This cover closes the battery opening on top of a hot dog shaped drone and houses its satellite receiver, which has a compass and must always face the same way. Two a year, flown in sun and light rain.

Datum: centre of the opening on the deck's top face, nose toward −y.

- An octagonal lip, 113.2 mm across flats outside and 110 mm inside, stands 3.2 mm high. It has one gap at the nose side, 8.8 mm wide, which reaches 4 mm below the deck.
- M3 threads lie at 65 mm from the centre on ±x and ±y. The thumb screws are 10 mm long with 8 mm heads.
- A foam seal, 139 mm across flats and 2 mm thick, works at 1.4 mm.
- The strapped battery reaches 7.8 mm above the deck.
- The receiver is 28 × 28 × 8 mm and needs a clear view of the sky through the cover.
- Propeller tips pass 72 mm from the centre on the diagonals, 19 mm up.

The receiver looks through the cover, so metal and carbon are out. Resin printing gives a watertight shell with supports hidden inside, and the outside is painted.

The rim is an octagon 140 mm across flats and 2.2 mm thick. From there a 1.6 mm shell slopes up to a round crown, 23.7 mm high in all. At the slope's eight upper corners, where it meets the crown, the shell thins to 0.9 mm, which resin still prints tight. The receiver tapes under it, above the battery. The slope keeps the edges low where the propeller tips pass.

Arched scallops leave flat seats for the thumb screws. Collars 1.4 mm high under the seats stop on the deck and set the seal's squeeze.

A key 8 mm wide and 5 mm deep drops into the lip's gap. Turned any other way, it stands on the lip and holds that side of the cover 8.2 mm above the deck. Only 7.8 mm of screw shows below the cover, so the screw on that side can't start.

CAD program (build123d, mm):

```python
"""Hatch. z = 0 is the rim's underside, 1.4 mm above the deck."""

import math
from build123d import *

ARM_ANGLES = (45, 135, 225, 315)
M3_CLEAR = 3.4
LEAD_IN = 0.4
HATCH_AF, HATCH_EDGE, HATCH_SHOULDER_AF, HATCH_SHOULDER, HATCH_H, CROWN_D = 140, 2.2, 74, 16.5, 23.7, 42
HATCH_WALL, FACET_H, CROWN_STEP = 1.6, 1.2, 0.6
OPENING_AF = 113.8
THUMB_R = 65
SCALLOP_AT = 71
SCALLOP = (12.2, 16)
THUMB_SCREWS = [(THUMB_R, 0), (0, THUMB_R), (-THUMB_R, 0), (0, -THUMB_R)]
GASKET_GAP = 1.4
COLLAR_D = 5.6
KEY_W, KEY_T, KEY_DEPTH, KEY_PLAY = 8, 3, 5, 0.4  # the hatch carries the compass, and seats one way only
GPS_SEAT = 19.5
DOWN = (Align.CENTER, Align.CENTER, Align.MAX)


def octagon(across_flats):
    return RegularPolygon(across_flats / 2, 8, major_radius=False, rotation=22.5)


slope = (HATCH_SHOULDER - HATCH_EDGE) / (HATCH_AF - HATCH_SHOULDER_AF) * 2
sink = HATCH_WALL * math.hypot(1, slope)
rim_h = HATCH_EDGE + (HATCH_AF - OPENING_AF) / 2 * slope - sink
with BuildPart() as hatch:
    for z, across in ((0, HATCH_AF), (HATCH_EDGE, HATCH_AF), (HATCH_SHOULDER, HATCH_SHOULDER_AF)):
        with BuildSketch(Plane.XY.offset(z)):
            octagon(across)
    loft(ruled=True)
    with BuildSketch(Plane.XZ):  # round crown with a raised disc, over the satellite receiver
        with BuildLine():
            Bezier((HATCH_SHOULDER_AF / 2 + 9, HATCH_SHOULDER - 6), (HATCH_SHOULDER_AF / 2 - 4, HATCH_H - 1.5 - CROWN_STEP), (CROWN_D / 2, HATCH_H - CROWN_STEP))
            Polyline((CROWN_D / 2, HATCH_H - CROWN_STEP), (CROWN_D / 2 - CROWN_STEP / 2, HATCH_H), (0, HATCH_H), (0, HATCH_SHOULDER - 6), (HATCH_SHOULDER_AF / 2 + 9, HATCH_SHOULDER - 6))
        make_face()
    revolve(axis=Axis.Z)
    run = (HATCH_AF - HATCH_SHOULDER_AF) / 2 * math.hypot(1, slope)
    for angle in ARM_ANGLES:  # a raised facet toward each arm
        facet = Plane(Rot(0, 0, angle) * Pos(HATCH_AF / 2, 0, HATCH_EDGE) * Rot(0, math.degrees(math.atan(slope)), 0))
        for lift, inset in ((-0.5, 0), (FACET_H, 2)):
            with BuildSketch(facet.offset(lift)):
                Polygon((-1 - inset, -27.5 + 1.4 * inset), (-1 - inset, 27.5 - 1.4 * inset), (inset - run + 2, 15.5 - inset), (inset - run + 2, inset - 15.5), align=None)
        loft(ruled=True)
    for z, across in ((0, OPENING_AF), (rim_h, OPENING_AF), (HATCH_SHOULDER - sink, HATCH_SHOULDER_AF), (GPS_SEAT + 2, CROWN_D)):
        with BuildSketch(Plane.XY.offset(z)):
            octagon(across)
    loft(ruled=True, mode=Mode.SUBTRACT)
    with BuildSketch(Plane.XY.offset(HATCH_EDGE)):  # arched scallops round the thumb screws
        with PolarLocations(SCALLOP_AT, 4):
            Ellipse(*SCALLOP)
    extrude(amount=HATCH_H, mode=Mode.SUBTRACT)
    with BuildSketch(Plane.YZ):  # key: turned wrongly, it stands on the coaming and the screws don't reach
        back, top = KEY_PLAY - OPENING_AF / 2, rim_h + sink / 2
        Polygon((back, 0), (back, LEAD_IN - KEY_DEPTH), (back + LEAD_IN, -KEY_DEPTH), (back + KEY_T, -KEY_DEPTH), (back + KEY_T, top + KEY_T * slope),
                (back - 1, top - slope), (back - 1, 0), align=None)
    extrude(amount=KEY_W / 2, both=True)
    with Locations(*THUMB_SCREWS):  # collars stop on the deck and set the gasket's squeeze
        Cylinder(COLLAR_D / 2, GASKET_GAP, align=DOWN)
        Cylinder(M3_CLEAR / 2, HATCH_H, mode=Mode.SUBTRACT)

result = hatch.part
```
